In a handheld plastic welding extruder, a split body ties barrel to gearbox against 2 kN of melt thrust and keeps the rod's feed zone cold, though the barrel, 260 °C at its heater, leaks in about 0.2 W/K; this is its left half, 3,000 a year. From the barrel flange's rear face, on the screw's axis, it holds a 24 mm feed sleeve to 18 mm with a 4 mm key below, and the gearbox's 38 mm neck from 35 mm, which has a groove 4 mm wide and 34 mm across at 55 mm and a 4 mm pin at 51.5 mm that reaches 25.5 mm to the left of the axis; between sleeve and neck turn the 15.8 mm screw and, from 32 mm, the gearbox's 25 mm output shaft; the right half has M5 threads 25 mm above and below the axis at 47.5 mm. Four M4 bolts on a 33 mm circle pull the barrel on, a collar of 43 mm bore and, from 20 mm, a ring of 64.2 mm bore fit outside, 4 mm rod enters the sleeve's rear at 40° to the axis, cold air arrives below the rear end, and heater leads cross the top.

A rib in the neck's groove can carry the thrust, but only if the body closes round the neck from the sides. Hence two halves, with 0.2 mm left between them so that the cross bolts really clamp. The rib is 3.9 mm wide and stands 1.8 mm into the bore. Over both halves it bears on 205 mm², so 2 kN presses with about 10 MPa.

A356 conducts heat well and casts cleanly. The split suits the mould: fins draw outward, and the lead way and air gallery draw toward the joint. Bores and round seats are machined.

Fins 2.5 mm thick with 5 mm gaps fill the 64 mm part. The gallery brings cold air forward to the first gap, and staggered notches let it back through the next three, so it sweeps the first two gaps well. The rooms for the bolt heads also cut the third notched fin, right behind the second one's notch, so much of the air goes straight on there and sweeps the third and fourth gaps less. A 12 mm rib left across all the fins carries the 5 mm rod channel.

Each cross bolt's head sits 11 mm from the joint. The front boss, 20 mm long, takes M4 threads 13 mm deep.

CAD program (CadQuery, mm):

```python
"""Left cooling body. z runs rearward from the barrel flange's rear face, y is up and -x is left; names in _X count from a point 166 mm ahead of that face."""

import math
import cadquery as cq

CORE_DRAFT = 3
CAST_FILLET = 1
BARREL_X = 26
BARREL_L = 140
BORE = 16
BARREL_BOLT_R = 16.5
SLEEVE_D = 24
SLEEVE_L = 18
SLEEVE_KEY_W, SLEEVE_KEY_L, SLEEVE_KEY_AT, SLEEVE_KEY_SUNK, SLEEVE_KEY_PLAY = 4, 14, 8.5, 2, 0.1
BOSS_D, BOSS_L, COOLER_D, COOLER_L, COOLER_GAP, BOSS_THREAD_L = 43, 20, 64, 60, 0.2, 13
FIN_T, FIN_GAP, FIN_RIB, LEAD_WAY_W, HEAD_ROOM_W, HEAD_ROOM_Z = 2.5, 5, 12, 11, 16, 28
FIN_GAPS = [(38, 8.5), (41, 8.5), (47, 8.5), (47, 13.5), (47, 8.5)]  # diameter at the floor, thickness left at the joint
FIN_NOTCHES, AIR_RING_D = [(7, 13), (22, 36), (7, 13)], 48  # from and to what height each fin is notched; staggered, so that the air sweeps the gaps
GALLERY_W, GALLERY_FLOOR, GALLERY_ROOF, GALLERY_MOUTH = 8, -30, -21.3, -24.5  # the 26 mm2 left beside the cross bolt meter the cold air to 75 l/min
CROSS_BOLT_X, CROSS_BOLT_Z, CROSS_BOLT_SEAT = 213.5, 25, 11
ROD_CHANNEL_D, ROD_ANGLE, ROD_RISE, ROD_ENTRY = 5, 40, 4, 9.5
OUTPUT_X = 198
NECK_X = 201
NECK_D = 38
NECK_GROOVE_X = 221
NECK_GROOVE_W = 4
NECK_GROOVE_D = 34
NECK_PIN_X, NECK_PIN_Y, NECK_PIN_D, NECK_PIN_L = 217.5, 15.5, 4, 10
NKX_HEAD_D = 30
LEAD_IN = 0.5
LEAD_RAMP_X = 211
COOLER_X = BARREL_X + BARREL_L
GAP_MIDDLES = [BOSS_L + FIN_T + FIN_GAP / 2 + k * (FIN_T + FIN_GAP) for k in range(len(FIN_GAPS))]  # from the cooling body's front
PITCHES = {3: 0.5, 4: 0.7, 5: 0.8, 6: 1, 8: 1.25, 10: 1.5}


def turned(*profile):
    """A round piece, revolved about z; the profile's points are (diameter, z)."""
    return cq.Workplane("XZ").polyline([(d / 2, z) for d, z in profile]).close().revolve(360, (0, 0), (0, 1))


def drill_point(d, angle=140):
    return d / 2 / math.tan(math.radians(angle / 2))


def tapped(d, depth):
    """A blind thread that runs up from z = 0, with its core hole three pitches deeper."""
    core, end = d - PITCHES[d], depth + 3 * PITCHES[d]
    return turned((0, 0), (d, 0), (d, depth), (core, depth), (core, end), (0, end + drill_point(core)))


def cooler_outside():
    return [(BOSS_D - 1, 0), (BOSS_D - 0.05, LEAD_IN), (BOSS_D - 0.05, BOSS_L), (COOLER_D - 1, BOSS_L), (COOLER_D, BOSS_L + LEAD_IN), (COOLER_D, COOLER_L)]


def cooler_bore():
    """Seats the feed sleeve, and grips the gearbox's neck with a rib in its groove."""
    rib = NECK_GROOVE_X - COOLER_X
    steps = [(SLEEVE_D, SLEEVE_L), (BORE + 0.5, OUTPUT_X - COOLER_X - 1), (NKX_HEAD_D, NECK_X - COOLER_X - 0.2), (NECK_D, rib + 0.05)]
    steps += [(NECK_GROOVE_D + 0.4, rib + NECK_GROOVE_W - 0.05), (NECK_D, COOLER_L)]
    return [(d, z) for (_, start), (d, end) in zip([(0, 0)] + steps, steps) for z in (start, end)]


def blade(z0, z1, y0, y1, flange, floor):
    """A drafted pocket from the outside in to the flange at the joint, which leaves the core of the diameter floor."""
    outside = COOLER_D / 2 + 2
    mouth = cq.Sketch().rect(y1 - y0, z1 - z0).vertices().fillet(2)
    return (
        cq.Workplane("YZ", origin=(-outside, (y0 + y1) / 2, (z0 + z1) / 2))
        .placeSketch(mouth)
        .extrude(outside - flange, taper=2)
        .faces(">X").edges().fillet(0.8)
        .cut(cq.Workplane("XY").circle(floor / 2).extrude(COOLER_L))
    )


def fin_gaps():
    """The pockets between the left half's fins, above and below the rib that carries the rod's channel, and the notches that join them."""
    pockets = [blade(z - FIN_GAP / 2, z + FIN_GAP / 2, FIN_RIB / 2, COOLER_D, flange, floor) for z, (floor, flange) in zip(GAP_MIDDLES, FIN_GAPS)]
    pockets += [blade(z0, z1, *notch, FIN_GAPS[0][1] + 1, AIR_RING_D + 1) for z0, z1, notch in zip(GAP_MIDDLES, GAP_MIDDLES[1:], FIN_NOTCHES)]
    return pockets + [pocket.mirror("XZ") for pocket in pockets]


def air_gallery():
    """The left half of the closed way that takes the hose's cold air forward to the first gap, from where it flows back between the fins."""
    start, bolt, end = GAP_MIDDLES[0] - 1, CROSS_BOLT_X - COOLER_X, COOLER_L + 8
    way = [(start, GALLERY_FLOOR), (end, GALLERY_FLOOR), (end, GALLERY_MOUTH), (bolt + 8, GALLERY_MOUTH), (bolt + 3, GALLERY_ROOF), (start, GALLERY_ROOF)]
    outline = cq.Sketch().polygon(way + way[:1]).vertices().fillet(2)
    return (
        cq.Workplane("ZY", origin=(2, 0, 0))
        .placeSketch(outline)
        .extrude(GALLERY_W / 2 + 2, taper=CORE_DRAFT)
        .faces("<X").edges().fillet(CAST_FILLET)
    )


def lead_way():
    """The left half of the way for the heater's and the sensor's leads, which climbs over the cross bolt gently enough to push them through."""
    low, high = SLEEVE_D / 2 + 2, COOLER_D / 2 - 3
    ramp, depth = LEAD_RAMP_X - COOLER_X, LEAD_WAY_W / 2 + 2
    overlap = 3
    ramp_end = ramp + overlap * (ramp - BOSS_L) / (high - low)
    plane = cq.Workplane("ZY", origin=(2, 0, 0))
    # the ramp runs on into the upper part, so that their drafted walls meet in a sharp edge
    lower = (
        plane.polyline([(-3, low), (BOSS_L, low), (ramp_end, high + overlap), (-3, high + overlap)])
        .close()
        .extrude(depth, taper=CORE_DRAFT)
    )
    upper = (
        plane.polyline([(-3, high), (COOLER_L + 3, high), (COOLER_L + 3, COOLER_D), (-3, COOLER_D)])
        .close()
        .extrude(depth, taper=CORE_DRAFT)
    )
    return lower.union(upper).faces("<X").edges().fillet(CAST_FILLET)


def sleeve_keyway():
    """The groove in each half's joint face that takes the feed sleeve's key."""
    y = SLEEVE_KEY_SUNK - SLEEVE_D / 2 - SLEEVE_KEY_W / 2 - SLEEVE_KEY_PLAY
    z0, z1 = -2 * SLEEVE_KEY_W, SLEEVE_KEY_AT + SLEEVE_KEY_L / 2 + 2 * SLEEVE_KEY_PLAY
    return (
        cq.Workplane("YZ")
        .center(y, (z0 + z1) / 2)
        .slot2D(z1 - z0 + SLEEVE_KEY_W, SLEEVE_KEY_W, 90)
        .extrude(-(SLEEVE_KEY_W + SLEEVE_KEY_PLAY) / 2)
    )


def rod_channel(d):
    """The left rod's way, from just inside the feed sleeve out to its inlet."""
    angle, rise = math.radians(ROD_ANGLE), math.radians(ROD_RISE)
    way = cq.Vector(-math.cos(rise) * math.sin(angle), math.sin(rise), math.cos(rise) * math.cos(angle))
    start = cq.Vector(-ROD_ENTRY, 0, SLEEVE_L) - way * 3
    return cq.Workplane(cq.Plane(origin=start, normal=way)).circle(d / 2).extrude(70)


def neck_pin_hole():
    d, depth = NECK_PIN_D + 0.1, NECK_PIN_Y + NECK_PIN_L + 0.5
    return (
        cq.Workplane("XY", origin=(0, 0, NECK_PIN_X - COOLER_X))
        .polyline([(0, 0), (0, d / 2), (-depth, d / 2), (-depth - drill_point(d), 0)])
        .close()
        .revolve(360, (0, 0), (1, 0))
    )


def cooling_half():
    """The left half, without the holes of the cross bolts."""
    half = turned(*cooler_outside(), *cooler_bore()[::-1])
    half = half.cut(cq.Workplane("YZ", origin=(-COOLER_GAP / 2, 0, 0)).rect(2 * COOLER_D, 4 * COOLER_L).extrude(COOLER_D))
    for pocket in [*fin_gaps(), lead_way(), air_gallery()]:
        half = half.cut(pocket)

    # spreads the air all round
    half = half.cut(
        cq.Workplane("XY", origin=(0, 0, GAP_MIDDLES[0] - FIN_GAP / 2))
        .circle((COOLER_D + 1) / 2)
        .circle(AIR_RING_D / 2)
        .extrude(FIN_GAP)
    )

    thread = tapped(4, BOSS_THREAD_L)
    for k in range(4):
        angle = math.radians(45 + 90 * k)
        half = half.cut(thread.translate((BARREL_BOLT_R * math.cos(angle), BARREL_BOLT_R * math.sin(angle), 0)))

    return half.cut(sleeve_keyway()).cut(rod_channel(ROD_CHANNEL_D)).cut(neck_pin_hole())


bolt_z = CROSS_BOLT_X - COOLER_X
cross_bolts = (
    cq.Workplane("YZ")
    .pushPoints([(side * CROSS_BOLT_Z, bolt_z) for side in (-1, 1)])
    .circle(5.5 / 2)
    .extrude(-COOLER_D)
)
head_rooms = (
    cq.Workplane("YZ", origin=(-CROSS_BOLT_SEAT, 0, 0))
    .pushPoints([(side * COOLER_D, bolt_z) for side in (-1, 1)])
    .slot2D(2 * (COOLER_D - HEAD_ROOM_Z) + HEAD_ROOM_W, HEAD_ROOM_W)
    .extrude(-COOLER_D)
)

result = cooling_half().cut(cross_bolts).cut(head_rooms)
```
